This robot link joins shoulder and elbow axes 285 mm apart and swings between shoulder cheeks 122 mm apart. Positions count from its mid-plane. At the shoulder a gear's output, 66 mm across with eight M8 on a 42 mm circle, meets it 31 mm left; the gear's body is 86 mm across. A 78 × 10 mm bearing sits on the right, where a fixed stop nose reaches in to 47.5 mm: an arc 16 mm wide on a 53 mm radius, 20° long between the centres of its round ends, with its middle 6° forward of straight above the axis. The link swings from 82.5° back to 152.5° forward of upright, and at each end a buffer holds the nose 24 mm off the end of its groove. At the elbow it holds a gear (pilot 72, twelve M4 on 82) and a journal (pilot 54, four M3 on 62), both seated 55.5 mm out, and an M12 × 1.25 stop screw 42.5 mm off the axis. The elbow is 95 mm wide, sweeps a 102 mm radius and folds to 142.5°. The forearm on it reaches 51 mm below its own axis; it is 95 mm wide at the elbow, and widens to 118 mm between 120 and 178 mm out. A motor, 60 × 60 × 94 mm, lies across 175 mm below the elbow axis, and leads pass inside. The motor's plate, seated 41 mm left, takes four M5 screws at 78 × 12 mm, and a belt on that side drives the elbow's gear. A cover on each side takes four M4 screws. Peak torque is 217 N m; a crash loads the nose with 31 kN. Indoors; 200 a year.

The link is a hollow box with a fork on top, full of pockets that a mill could hardly reach. I sand cast it in A356 round one core, with walls mostly 5 to 7 mm thick, and mill the seats. The output pilot of the shoulder and both pilots of the elbow are bored in one holding, so the axes stay parallel.

It is 118 mm wide, which leaves 2 mm to each shoulder cheek. At the shoulder the gear sinks into a cup and is screwed to an 8 mm web. The bearing and the stop groove share a thick boss on the other side.

The fork is 99 mm wide, 2 mm clear of the elbow on each side. Its floor is a gable that peaks 105 mm below the elbow axis, 3 mm outside the elbow's sweep. The front flank falls away steeply, so the forearm can fold past 142.5° to the end of its buffer. Left as cast, 51.5 mm from the elbow axis, the flank would clear the forearm by only 0.5 mm there, and sand castings can stray by more. So I mill its middle 80 mm down to 52.5 mm from that axis, which leaves 1.5 mm of gap and a wall of 4 mm. The forearm's underside stays as cast, and its designer is asked to let it stand at most 1 mm proud; 0.5 mm is then still left. Nearer the cheeks that underside curves away, over 3 mm clear of the cast flank. The motor lies below the gable, screwed to a wall inside, and both sides are open for fitting belt and leads.

The model, in FreeCAD:

```python
"""Upper arm. The origin lies on the shoulder axis (J2), in the mid-plane; z points to the elbow axis (J3), x to the front and y to the left."""

import math
import FreeCAD as App
import Part
from FreeCAD import Vector

arm_length = 285
limits = {"J2": (-82.5, 152.5), "J3": (-128, 142.5)}
overrun, overtravel = 0.5, 3  # degrees from a software limit to its buffer, and to the end of the buffer's stroke
draft = 1.2
stock = 2
lead_in = 0.5
tight = 0.02
METRIC = {8: {"clear": 9, "sink": 14}}
FRAME_60 = {"side": 60, "circle": 70, "lobe_r": 6.5, "ear_r": 6.5, "ear": 39, "ears": (-6, 6)}
REDUCERS = {"J2": {"pilot": 86, "length": 43, "output": 66, "output_bolts": (42, 8, 8)},
            "J3": {"flange": 90, "pilot": 72, "bolts": (82, 12, 4)}}
BELTS = {"J3": {"pitch": 5, "teeth": 24, "length": 470}}
centres = {joint: (b["length"] - b["teeth"] * b["pitch"]) / 2 for joint, b in BELTS.items()}
SUPPORTS = {"J2": {"outside": 78, "wide": 10},
            "J3": {"pilot": 54, "flange": 69, "bolts": (62, 4, 3)}}
STOPS = {"J2": {"r": 53, "angle": 84, "nose": 16, "deep": 12, "span": 10, "reach": 24},
         "J3": {"r": 42.5, "angle": 90}}
STOP_SCREWS = {"J3": {"thread": 12, "grip": 9.5, "head": 16}}
stop_play = 0.5
buffer_foot = 2
output_recess = 2
master_d = 4
master_deep = 4
datum_d = 10
MASTER_ANGLE = {"J2": 299, "J3": 290}
bearing_shoulder = 1.5
j2_seat = 74
barrel_r, arm_r, arm_waist, arm_half, arm_wall = 67, 57, 59, 59, 5
fork_y, arm_pocket, gable_apex, gable_flank, gable_back = 49.5, 55.5, 105, 51.5, 40
fork_mouth, fork_flare = 53.5, 25  # the cheeks are bevelled inside where the forearm folds in
flank_skim, flank_wide = 1, 80  # the middle of the gable's front flank is milled deeper, as two cast faces would come too close
arm_cover_start = 70.5
arm_cover_corner = 49
arm_cover_waist = 54
arm_screw_x, arm_screw_z = 50.5, 146
j3_motor_z, j3_motor_y = arm_length - centres["J3"], 41
arm_mount = (-14, 190)
arm_earth = (22, 195)
earth_boss = 12
Y = Vector(0, 1, 0)
Z = Vector(0, 0, 1)


def polar(r, angle, centre=(0, 0)):
    return centre[0] + r * math.cos(math.radians(angle)), centre[1] + r * math.sin(math.radians(angle))


def bolt_circle(bolts, centre=(0, 0), start=None):
    """The spots of a (circle, count, thread) pattern, which straddles the axes unless it is given a start angle."""
    circle, count, _ = bolts
    return [polar(circle / 2, (180 / count if start is None else start) + 360 * k / count, centre) for k in range(count)]


def corners(pitch, centre=(0, 0)):
    return [(centre[0] + i * pitch[0] / 2, centre[1] + j * pitch[1] / 2) for i, j in ((1, 1), (-1, 1), (-1, -1), (1, -1))]


def on_y(y, spots):
    return [Vector(x, y, z) for x, z in spots]


def box_of(size, r, centre=(0, 0)):
    """The corner circles of a rounded rectangle."""
    return [(*spot, r) for spot in corners((size[0] - 2 * r, size[1] - 2 * r), centre)]


def outline(circles, y, inset=0):
    """The wire of a band that runs anticlockwise round circles (x, z, r); a negative r bends it inward."""
    rounds = [(Vector(x, y, z), r - inset) for x, z, r in circles]
    leave = [math.atan2(b.z - a.z, b.x - a.x) - math.acos((ra - rb) / (b - a).Length)
             for (a, ra), (b, rb) in zip(rounds, rounds[1:] + rounds[:1])]
    arcs = []
    for (centre, r), start, end in zip(rounds, leave[-1:] + leave[:-1], leave):
        turn = (end - start) % math.tau if r > 0 else -((start - end) % math.tau)
        arcs.append([centre + Vector(math.cos(start + turn * t), 0, math.sin(start + turn * t)) * r for t in (0, 0.5, 1)])
    edges = []
    for arc, after in zip(arcs, arcs[1:] + arcs[:1]):
        edges += [Part.Arc(*arc).toShape(), Part.LineSegment(arc[2], after[0]).toShape()]
    return Part.Wire(edges)


def prism(circles, y, length, inset=0):
    """An outline drawn out along y; a negative length goes to -y."""
    return Part.Face(outline(circles, y, inset)).extrude(Y * length)


def disc(d, way, y, length, centre=(0, 0)):
    return Part.makeCylinder(d / 2, length, Vector(centre[0], y, centre[1]), way)


def arc_slot(r, start, end, wide, y):
    middle, half = (start + end) / 2, wide / 2
    arcs = [[polar(r + half, a) for a in (start, middle, end)],
            [polar(r + half, end), polar(half, end + 90, polar(r, end)), polar(r - half, end)],
            [polar(r - half, a) for a in (end, middle, start)],
            [polar(r - half, start), polar(half, start - 90, polar(r, start)), polar(r + half, start)]]
    return Part.Face(Part.Wire([Part.Arc(*on_y(y, arc)).toShape() for arc in arcs]))


def round_rims(body, ends, edge):
    """Rounds the rims that lie at the given y."""
    return body.makeFillet(edge, [e for e in body.Edges if any(abs(e.CenterOfMass.y - y) < 0.01 for y in ends)])


def slab(circles, half, edge):
    """A side outline drawn out to both sides of y = 0, with draft and rounded edges; the outline holds at its two faces."""
    middle = outline(circles, 0, -half * math.tan(math.radians(draft)))
    body = Part.makeLoft([outline(circles, -half), middle, outline(circles, half)], True, True)
    return round_rims(body, (-half, half), edge)


def drill(way, mouths, d, depth):
    return Part.makeCompound([Part.makeCylinder(d / 2, depth, mouth, way * -1) for mouth in mouths])


def seat(way, mouth, d, depth):
    """A bore with a lead-in."""
    entry = Part.makeCone(d / 2 + lead_in, d / 2, lead_in, mouth, way * -1)
    return entry.fuse(Part.makeCylinder(d / 2, depth - lead_in, mouth - way * lead_in, way * -1))


def ream_blind(way, mouth, d, depth):
    r, floor = d / 2, depth + 0.6
    tip = Part.makeCone(r, 0, r * math.tan(math.radians(20)), mouth - way * floor, way * -1)
    return tip.fuse(Part.makeCylinder(r, floor, mouth, way * -1))


def plate_slots(frame, centre=(0, 0)):
    return [(centre[0] + side * frame["ear"], centre[1] + along) for side in (-1, 1) for along in frame["ears"]]


def plate_outline(frame):
    """A motor plate: four lobes for the motor's screws and an ear on either side."""
    lobe = frame["circle"] / 2 / math.sqrt(2)
    half = [(lobe, -lobe, frame["lobe_r"]), *((frame["ear"], along, frame["ear_r"]) for along in frame["ears"]), (lobe, lobe, frame["lobe_r"])]
    return half + [(-x, y, r) for x, y, r in reversed(half)]


def groove_ends(joint):
    """The angles at which the round ends of a stop groove lie."""
    stop, (low, high) = STOPS[joint], limits[joint]
    beyond = math.degrees(2 * math.asin(stop["reach"] / 2 / stop["r"]))
    return [stop["angle"] + limit + side * (stop["span"] + overrun + beyond) for side, limit in ((-1, low), (1, high))]


def groove_cuts(joint, half):
    """The stop groove in a link's face on -y, and a pocket for each buffer's foot."""
    stop, ends = STOPS[joint], groove_ends(joint)
    wide, floor = stop["nose"] + 2 * stop_play, stop["deep"] - half
    return [arc_slot(stop["r"], *ends, wide, floor).extrude(Y * -stop["deep"]),
            drill(-Y, on_y(floor, [polar(stop["r"], end) for end in ends]), wide - 1, buffer_foot)]


def hub_cuts(joint, half, face, web):
    """The link inside a fork: its web on the reducer's output at y = face, its bearing and its stop groove on -y.
    The datum hole is reamed together with the bearing seat, and the output pilot is centred on it."""
    unit, support = REDUCERS[joint], SUPPORTS[joint]
    screw = METRIC[unit["output_bolts"][2]]
    master = polar(STOPS[joint]["r"], MASTER_ANGLE[joint])
    # The pin that clocks a link on its reducer's output lies between two of the screws
    dowel_d = 6
    dowel_spot = polar(unit["output"] / 2 - dowel_d / 2 - 2.5, 0)
    return [disc(unit["pilot"] + 2, -Y, half, half - face - output_recess),  # reducer clearance
            seat(Y, Vector(0, face + output_recess, 0), unit["output"], output_recess),  # output pilot
            drill(Y, on_y(face, bolt_circle(unit["output_bolts"])), screw["clear"], web + stock),  # output screws
            drill(Y, on_y(face, [dowel_spot]), dowel_d - tight, web + stock + 1),  # output dowel
            seat(-Y, Vector(0, -half, 0), support["outside"] - tight, support["wide"]),  # bearing seat
            disc(support["outside"] - 2 * bearing_shoulder, Y, support["wide"] - half, 1),  # relief for the inner ring
            disc(unit["output_bolts"][0] + screw["sink"] + 1, Y, face - web - stock, stock),  # face for the output screws
            disc(datum_d, Y, face - web, web + output_recess + 1),  # datum hole
            ream_blind(-Y, Vector(master[0], -half, master[1]), master_d, master_deep),  # mastering hole
            *groove_cuts(joint, half)]


BELT_ANGLE = {"J3": 270}  # from the joint to its motor


def flange_spots(joint, centre):
    bolts = REDUCERS[joint]["bolts"]
    return bolt_circle(bolts, centre, BELT_ANGLE[joint] + 180 / bolts[1])


def journal_spots(joint, centre):
    return bolt_circle(SUPPORTS[joint]["bolts"], centre, BELT_ANGLE[joint] + 45)


def stop_spot(joint, centre):
    return polar(STOPS[joint]["r"], STOPS[joint]["angle"], centre)


def cheek_cuts(joint, centre, face, inner):
    """A fork's two cheeks: the reducer's pilot on +y; the journal's, the stop and the mastering hole on -y."""
    unit, support, stop = REDUCERS[joint], SUPPORTS[joint], STOP_SCREWS[joint]
    master = polar(STOPS[joint]["r"], MASTER_ANGLE[joint], centre)
    return [seat(Y, Vector(centre[0], face, centre[1]), unit["pilot"], face - inner + 1),  # reducer pilot
            drill(Y, on_y(face, flange_spots(joint, centre)), unit["bolts"][2], face - inner),  # reducer screws
            seat(-Y, Vector(centre[0], -face, centre[1]), support["pilot"], face - inner + 1),  # journal pilot
            drill(-Y, on_y(-face, journal_spots(joint, centre)), support["bolts"][2], face - inner),  # journal screws
            drill(-Y, on_y(-inner - stop["grip"], [stop_spot(joint, centre)]), stop["thread"], stop["grip"]),  # stop screw
            drill(-Y, on_y(-inner - stop["grip"], [master]), master_d, stop["grip"])]  # mastering hole


j2_face, j2_web = j2_seat - REDUCERS["J2"]["length"], 8
J3_AT, J3_MOTOR = (0, arm_length), (0, j3_motor_z)
ARM = [(0, 0, barrel_r), (arm_waist + 150, 66, -150), (0, 125, arm_waist + 0.5), (0, arm_length, arm_r), (0, 125, arm_waist + 0.5), (-arm_waist - 150, 66, -150)]
ARM_SIDE = [(arm_waist - arm_cover_corner, arm_cover_start + arm_cover_corner, arm_cover_corner), (arm_cover_waist + 400, 222, -400), (0, arm_length, arm_r - 0.5),
            (-arm_cover_waist - 400, 222, -400), (arm_cover_corner - arm_waist, arm_cover_start + arm_cover_corner, arm_cover_corner)]
ARM_SCREWS = [(side * arm_screw_x, z) for z in (arm_screw_z, arm_length) for side in (-1, 1)]
# The milled flank; its x runs along the forearm when that is folded to the end of the buffer's stroke
FLANK = App.Placement(Vector(0, 0, arm_length), App.Rotation(Y, limits["J3"][1] + overtravel - 90))
motor_bay = [(x, z + j3_motor_z, r) for x, z, r in plate_outline(FRAME_60)]


def gable():
    """Side view of the arm below its fork: the front flank clears the forearm to the end of the buffer's stroke, the apex clears the elbow."""
    fold, back = math.radians(180 - limits["J3"][1] - overtravel), math.radians(gable_back)
    apex_r = (gable_apex * math.sin(fold) - gable_flank) / (1 - math.sin(fold))
    apex_z, drop = arm_length - gable_apex - apex_r, 260
    return [(0, apex_z, apex_r), *((drop * math.tan(flank), apex_z - drop, apex_r) for flank in (-back, fold))]


def arm_skin():
    return slab(ARM, arm_half + stock, 3)


def side_pocket(way):
    """The room under a side cover, round the bosses for its screws."""
    start = way.y * (arm_pocket + 1)
    bosses = [(spot, 11) for spot in ARM_SCREWS]
    if way.y < 0:
        bosses += [(stop_spot("J3", J3_AT), STOP_SCREWS["J3"]["head"] + 6), (arm_earth, earth_boss)]
    pocket = prism(ARM_SIDE, start, way.y * 30, arm_wall)
    for spot, d in bosses:
        pocket = pocket.cut(disc(d, way, start, 30, spot))
    return pocket


def arm_fork():
    """The gap between the cheeks, with its flared mouth."""
    x, y = polar(15, fork_flare, (fork_mouth, fork_y))
    points = [(-100, -fork_y), (fork_mouth, -fork_y), (x, -y), (x, y), (fork_mouth, fork_y), (-100, fork_y), (-100, -fork_y)]
    gap = Part.Face(Part.makePolygon([Vector(*point, 0) for point in points])).extrude(Z * (arm_length + 2 * arm_r))
    return gap.cut(prism(gable(), -arm_half, 2 * arm_half))


def arm_room():
    unit, support, stop = REDUCERS["J2"], SUPPORTS["J2"], STOPS["J2"]
    half = fork_y + 1
    room = round_rims(prism(ARM, -half, 2 * half, arm_wall), (-half, half), 5)
    room = room.common(prism(gable(), -arm_half, 2 * arm_half, arm_wall))
    cup = j2_face - j2_web - stock
    room = room.cut(round_rims(disc(unit["pilot"] + 6 + 2 * arm_wall, Y, cup, 50), (cup, cup + 50), 5))  # reducer cup
    boss = stop["deep"] + arm_wall - arm_half
    room = room.cut(round_rims(disc(2 * (stop["r"] + stop["nose"]), -Y, boss, 30), (boss, boss - 30), 3))  # boss for bearing and stop groove
    room = room.cut(prism(motor_bay, j3_motor_y - 8, 30, -11))  # motor wall
    window = FRAME_60["side"] + 5
    return [room,
            disc(unit["pilot"] + 6, Y, j2_face + output_recess + 1, 50),
            disc(support["outside"] - 7, -Y, 0, 90),
            prism(box_of((30, 36), 8, (-35, j3_motor_z + 1)), 0, -arm_half),  # cable way beside the motor
            prism(box_of((24, 40), 8, (-33, j3_motor_z + 20)), -fork_y - 4.5, -10),
            side_pocket(Y),
            disc(REDUCERS["J3"]["pilot"] - 2 * stock, Y, 0, arm_half, J3_AT),
            side_pocket(-Y),
            disc(SUPPORTS["J3"]["pilot"] - 2 * stock, -Y, 0, arm_half, J3_AT),
            prism(motor_bay, j3_motor_y + stock, 30, -2.5),
            prism(box_of((window, window), 8, J3_MOTOR), -arm_half, 2 * arm_half),
            arm_fork()]


def front_flank():
    flank = Part.makeBox(120, flank_wide, flank_skim + stock, Vector(145 - 60, -flank_wide / 2, -gable_flank - flank_skim))
    flank = flank.makeFillet(9, [e for e in flank.Edges if e.BoundBox.ZLength > 1])
    flank.Placement = FLANK
    return flank


def arm_cuts():
    sides = [cut for way in (Y, -Y) for cut in (
        prism(ARM, way.y * arm_half, way.y * (stock + 1), -35),
        drill(way, on_y(way.y * arm_half, ARM_SCREWS), 4, arm_half - fork_y))]  # cover screws
    return [*sides,
            Part.makeBox(120, 200, stock, Vector(-60, -100, -barrel_r - stock)),  # gate
            front_flank(),
            *hub_cuts("J2", arm_half, j2_face, j2_web),
            disc(REDUCERS["J3"]["flange"] + 1, -Y, arm_half, arm_half - arm_pocket, J3_AT),  # reducer flange seat
            disc(SUPPORTS["J3"]["flange"] + 1, Y, -arm_half, arm_half - arm_pocket, J3_AT),  # journal flange seat
            drill(-Y, on_y(-arm_half, [arm_earth]), 4, arm_half - fork_y),  # earth screw
            *cheek_cuts("J3", J3_AT, arm_pocket, fork_y),
            prism(motor_bay, j3_motor_y, stock + 1, -1.5),  # motor pad
            drill(Y, on_y(j3_motor_y, plate_slots(FRAME_60, J3_MOTOR)), 5, 8),  # motor plate screws
            drill(-Y, on_y(-arm_pocket - 1, [arm_mount]), 3, arm_pocket + 1 - fork_y)]  # tie mount screw


skin = arm_skin()
room = arm_room()
cuts = arm_cuts()

piece = skin
for cutter in room + cuts:
    piece = piece.cut(cutter)

result = piece.removeSplitter()
Part.show(result)
```
